The front end of a drive tube, by which it turns a robot's wrist. Datum: rear face of the wrist's main bearing ring, lengths forward unless stated.
- Bearing ring: bore 80 mm, 22 mm thick, followed by the wrist's neck, also bored 80. Both have eight M6 positions and four 8 mm dowel holes between them, on a 97 mm circle.
- A bearing of 80 mm outside lies in the neck; its rear face, at 83 mm, must be held.
- A second bearing, 55 × 72 × 9 mm, sits inside this part from 17 to 26 mm.
- A 55 mm journal turns inside, from the bearings back to 10 mm behind the datum.
- Drive tube: steel, 70 mm outside, 7 mm wall, to be joined permanently from behind.
- Torque: 713 N m in either direction.
- 200 a year.

One turned piece can centre the ring, centre the neck, clamp one bearing and hold the other, so all of these run true to each other. S355 welds readily to the tube, and thick tube saves boring out a solid bar.

The spigot is 79.96 mm across and 83 mm long, and its end face clamps the front bearing. The second bearing is pressed into a 72 mm seat, which leaves a 4 mm wall. Behind it the bore narrows to 58 mm, clear of the journal.

The flange is 112 mm across and 12 mm thick. Eight M6 screws clamp it, but the torque goes through the four dowels: 713 / (4 × 0.0485) = 3.7 kN each, or 73 MPa in shear.

At the rear a socket, 70.3 mm wide and 30 mm deep, lines the tube up for a weld all round. Its 82 mm outside gives a wall of nearly 6 mm, close to the tube's own.

The part in CadQuery (millimetres):

```python
"""Tube flange. Welded to the drive tube; its spigot centres the bearing ring and the neck, clamps the journal's front bearing and holds its second one.
z runs rearward from the wrist centre: the datum, the bearing ring's rear face, lies at z = 204, and forward is toward lower z."""

import cadquery as cq

LEAD_IN = 0.5
SLIP = 0.04
TIGHT = 0.015
CLEAR = {3: 3.4, 4: 4.5, 5: 5.5, 6: 6.6, 8: 9, 10: 11, 12: 13.5, 16: 17.5, 20: 22}
NECK_END = 182
TUBE = {4: (70, 7), 5: (45, 7.5)}
TUBE_FRONT = {4: 216, 5: 180, 6: 68}  # from the wrist centre
ROLL_BEARING = dict(bore=80, split=123, od=165, inner=(0, 22), outer=(0, 21), inner_pcd=97, outer_pcd=148)
ROLL_DOWEL = (8, 50)  # four, through tube flange and bearing ring into the neck: 3.7 kN each when the brake stops the wrist
PINION_BEARING_AT = 102
TAIL_BEARING_AT = 178
BEARINGS = {"61801": (12, 21, 5), "61804": (20, 32, 7), "61806": (30, 42, 7), "61810": (50, 65, 7), "61811": (55, 72, 9), "61907": (35, 55, 10), "6207": (35, 72, 17),
            "BS2-2209": (45, 85, 28), "3904": (20, 37, 13), "3911": (55, 80, 19)}

start, back = PINION_BEARING_AT + BEARINGS["3911"][2], NECK_END + ROLL_BEARING["inner"][1]
(_, outer, width), end = BEARINGS["61811"], TUBE_FRONT[4] + 30
front = TUBE_FRONT[4]
seat_end = TAIL_BEARING_AT + width

spigot = (ROLL_BEARING["bore"] - SLIP) / 2
rim = 112 / 2
collar = 82 / 2
socket = (TUBE[4][0] + 0.3) / 2
bore = 58 / 2
relief = 66 / 2
seat = (outer - TIGHT) / 2
entry = (outer + 1) / 2

# half section (radius, z), with the square outer corners chamfered
section = [
    (spigot - LEAD_IN, start), (spigot, start + LEAD_IN),
    (spigot, back),
    (rim - LEAD_IN, back), (rim, back + LEAD_IN),
    (rim, front - LEAD_IN), (rim - LEAD_IN, front),
    (collar, front),
    (collar, end - LEAD_IN), (collar - LEAD_IN, end),
    (socket + LEAD_IN, end), (socket, end - LEAD_IN),
    (socket, front),
    (bore + LEAD_IN, front), (bore, front - LEAD_IN),
    (bore, seat_end + 2 + LEAD_IN), (bore + LEAD_IN, seat_end + 2),
    (relief, seat_end + 2),
    (relief, seat_end + LEAD_IN), (relief + LEAD_IN, seat_end),
    (seat, seat_end),
    (seat, TAIL_BEARING_AT),
    (entry, TAIL_BEARING_AT),
    (entry, start + LEAD_IN), (entry + LEAD_IN, start),
]
flange = cq.Workplane("XZ").polyline(section).close().revolve(360, (0, 0), (0, 1))

screw_holes = (
    cq.Workplane("XY", origin=(0, 0, back))
    .polarArray(ROLL_BEARING["inner_pcd"] / 2, 0, 360, 8)
    .circle(CLEAR[6] / 2)
    .extrude(front - back)
)
dowel_holes = (
    cq.Workplane("XY", origin=(0, 0, back))
    .polarArray(ROLL_BEARING["inner_pcd"] / 2, 22.5, 360, 4)
    .circle(ROLL_DOWEL[0] / 2)
    .extrude(front - back)
)

result = flange.cut(screw_holes).cut(dowel_holes)
```
